The key desk of a machine console is a trough of 2 mm sheet steel, closed on top by a removable lid. I need the pieces that close its two ends.

Datum: the top rear corner, x forward, z up. The trough's outer profile runs from there down a rear wall that leans back by 15 degrees, to x 18.8, z -70, along a flat floor to x 130, and up to x 250, z -6. The lid, 2 thick, lies on z 0 from x 0 to 250. At each end two M4 screws hold it, at x 30 and 170; it comes off for work on the buttons. The ends stay on the trough for good. People lean on the desk with perhaps 200 N. 120 a year, all coated black.

The trough sets the outline, so what remains open is how the lid is held. Loose nuts inside a closed trough could not be reached, and a folded lip would need clinched nuts. A plate thick enough to be tapped in its edge does without both.

- S235 plate, 8 thick, is cut by laser to the trough's outer profile, with a straight front edge of 6 up to the lid. It welds to the sheet along the rear wall, floor and slope.
- Two M4 holes, 12 deep, go into the top edge at x 30 and 170. In mid-thickness they have 2 of metal on each side. They are drilled and tapped in a jig.
- The top edge also supports the lid from below over its full depth, so a leaning hand does not load the screws.
- The corners are rounded by 2.
- The outline is symmetrical through its thickness and the holes lie on the mid-plane, so one piece serves both ends.

The part in build123d (millimetres):

```python
"""Desk end, drawn lying flat: X is forward, Y is up and Z runs through the thickness."""

import math
from build123d import *

UP = (0, 0, 1)
FORE = (1, 0, 0)
FAR = (0, 1, 0)


def tan(degrees):
    return math.tan(math.radians(degrees))


def grid(xs, ys, z=0):
    return [(x, y, z) for x in xs for y in ys]


def facing(point, way):
    """A place whose Z points that way."""
    return Plane(point, x_dir=FAR if abs(way[0]) > 0.5 else FORE, z_dir=way).location


POST_LEAN = 15
DESK_END_T = 8
DESK_SECTION = [(0, 0), (70 * tan(POST_LEAN), -70), (130, -70), (250, -6), (250, 0)]
DESK_SCREWS = (30, 170)


def holes(points, d, depth, way=UP):
    """Holes from a face that looks that way."""
    with Locations(*[facing(p, way) for p in points]):
        Cylinder(d / 2, depth, align=(Align.CENTER, Align.CENTER, Align.MAX), mode=Mode.SUBTRACT)


def shaped_plate(outline, thickness, corner=0):
    with BuildSketch() as blank:
        Polygon(*outline, align=None)
        if corner:
            fillet(blank.vertices(), corner)
    extrude(blank.sketch, amount=thickness, dir=UP)


with BuildPart() as end:
    shaped_plate(DESK_SECTION, DESK_END_T, 2)
    holes(grid(DESK_SCREWS, [0], DESK_END_T / 2), 4, 12, FAR)

result = end.part
```
